On the sloped control panel of a laboratory suction pump, a covering has to frame three controls and stand wiping with ethanol. Measured from the gauge's centre, the gauge has a 63 mm body and a 70 mm bezel, a regulator with a 16 mm neck and a 24 mm nut sits 96 mm to the left and 8 mm up, and a 22 mm push button with a 26 mm bezel sits 96 mm to the right and 8 mm up. The panel is flat for 150 mm to each side and 45 mm upward; its lower edge is bowed, 46 mm below the centre in the middle and 28 mm below it at 100 mm to either side. The yearly need is 1,500.

I use polycarbonate film, 0.3 mm thick with adhesive on its back, cut with a steel-rule die. The part is flat, and such a die is cheap enough for 1,500 a year.

The holes are 63.6, 16.4 and 22.4 mm, each 0.4 to 0.6 mm over its control. The bezels and the nut cover their edges, so small errors in sticking don't show.

The outline is 272 mm wide at the top. Its lower edge is a 400 mm radius that follows the bow of the panel and runs out into 18 mm corners. In the middle it lies 36 mm below the gauge's centre. That leaves a 4.2 mm web under the gauge hole, enough to cut and peel without tearing, and 1 mm of film still shows below the bezel. The top edge lies 39 mm up, clear of the panel's bend.

The model, in build123d:

```python
"""Overlay."""

from build123d import *

FILM = 0.3
OVERLAY = [(-136, 39, 4), (-133, -14, 18), (0, -52, 400), (133, -14, 18), (136, 39, 4)]
CONTROL_X = 96
CONTROL_UP = 8
GAUGE_D = 63
BUTTON_D = 22
REG_NECK = 16
PANEL_HOLES = [((0, 0), GAUGE_D + 0.6), ((-CONTROL_X, CONTROL_UP), REG_NECK + 0.4), ((CONTROL_X, CONTROL_UP), BUTTON_D + 0.4)]


def cut(shape):
    add(shape, mode=Mode.SUBTRACT)


def outline(points):
    """A polygon; a third number rounds that corner."""
    turn = 1 if sum(a[0] * b[1] - a[1] * b[0] for a, b in zip(points, [*points[1:], points[0]])) > 0 else -1
    with BuildSketch() as sketch:
        Polygon(*[p[:2] for p in points[::turn]], align=None)
        for x, y, r in (p for p in points if len(p) == 3):
            fillet(sketch.vertices().sort_by_distance((x, y, 0))[0], r)
    return sketch.face()


def prism(points, z0, z1, plane=Plane.XY, taper=0):
    """An outline at z0, drawn to z1."""
    side = 1 if z1 > z0 else -1
    with BuildPart() as p:
        extrude(outline([(x, side * y, *r) for x, y, *r in points]), abs(z1 - z0), taper=taper)
    return plane.location * Pos(0, 0, z0) * Rot(90 - 90 * side, 0, 0) * p.part


def turned(points):
    """A closed outline of (diameter, z), revolved about z."""
    with BuildPart() as p:
        with BuildSketch(Plane.XZ):
            add(outline([(d / 2, *rest) for d, *rest in points]))
        revolve(axis=Axis.Z)
    return p.part


def rod(d, z0, z1, end=None, bore=0):
    return turned([(bore, z0), (d, z0), (end or d, z1), (bore, z1)])


points = OVERLAY
holes = PANEL_HOLES

with BuildPart() as p:
    add(prism(points, 0, FILM))
    for at, d in holes:
        cut(Pos(at) * rod(d, 0, FILM))

result = p.part
```
